One of these plates stands at each end of a pen plotter's beam and joins it to the base. From the plate's lower edge and upright centre line, the beam's end is 40 mm wide and 20 mm high, centred 80 mm up, with M5 threads 10 mm to either side; the flank of a 20 mm high base rail lies in the same plane, with a slot for M5 nuts 10 mm up, and a belt 6 mm wide and 1.4 mm thick leaves the beam at its mid-height, 15 mm to the left on one plate and to the right on the other. A hand on the machine can twist the beam in the plate's plane with 15.8 N m, a knock along the beam brings 30 N shared by both plates, and the carriage stops against the plate 65 to 68 mm up; indoor use, 4,000 plates a year.

Beam end and rail flank share one plane, so a flat plate joins them without a bend. It is laser cut from 2 mm DC01 steel, tumbled and nickel plated, 50 mm wide and 90 mm high.

Twist in its own plane suits a flat plate. The beam's holes are fixed 20 mm apart, but the rail's slot leaves me free below, so I spread those holes to 39 mm. The couple there falls to 15.8 / 0.039 = 405 N, about half of that at the beam. All four holes are 5.2 mm, close on M5, to limit how far the beam can tilt.

Along the beam the plate is at its weakest. Its free height between rail and beam is 50 mm, and two plates held at both ends give 2 x 12EI/L³ = 1,340 N/mm, so the 30 N knock moves them 0.02 mm.

With one belt slot the flat plate would already fit either end, turned over. Slots of 2 x 7 mm on both sides let it go on with either face out.

CAD program (FreeCAD, mm):

```python
"""End plate."""

import FreeCAD as App
import Part
from FreeCAD import Vector

FITTED = {3: 3.2, 5: 5.2}
CELL = 20
HALF = CELL / 2
END_W, END_H, END_T, END_R = 50, 90, 2, 3
END_FOOT_PITCH = 39
BELT_SLOT_Y = 15
BELT_SLOT = (2, 7)


def drill(shape, d, places):
    """Round holes through the plate."""
    return shape.cut([Part.makeCylinder(d / 2, END_T, Vector(x, y, 0)) for x, y in places])


plate = Part.makeBox(END_W, END_H, END_T, Vector(-END_W / 2, 0, 0))
corners = [e for e in plate.Edges if abs(e.CenterOfMass.z - END_T / 2) < 1e-6]
plate = plate.makeFillet(END_R, corners)
plate = drill(plate, FITTED[5], [(side * HALF, END_H - HALF) for side in (-1, 1)])
plate = drill(plate, FITTED[5], [(side * END_FOOT_PITCH / 2, HALF) for side in (-1, 1)])
slot_w, slot_h = BELT_SLOT
for x in (-BELT_SLOT_Y, BELT_SLOT_Y):
    corner = Vector(x - slot_w / 2, END_H - HALF - slot_h / 2, 0)
    plate = plate.cut(Part.makeBox(slot_w, slot_h, END_T, corner))

result = plate
Part.show(result)
```
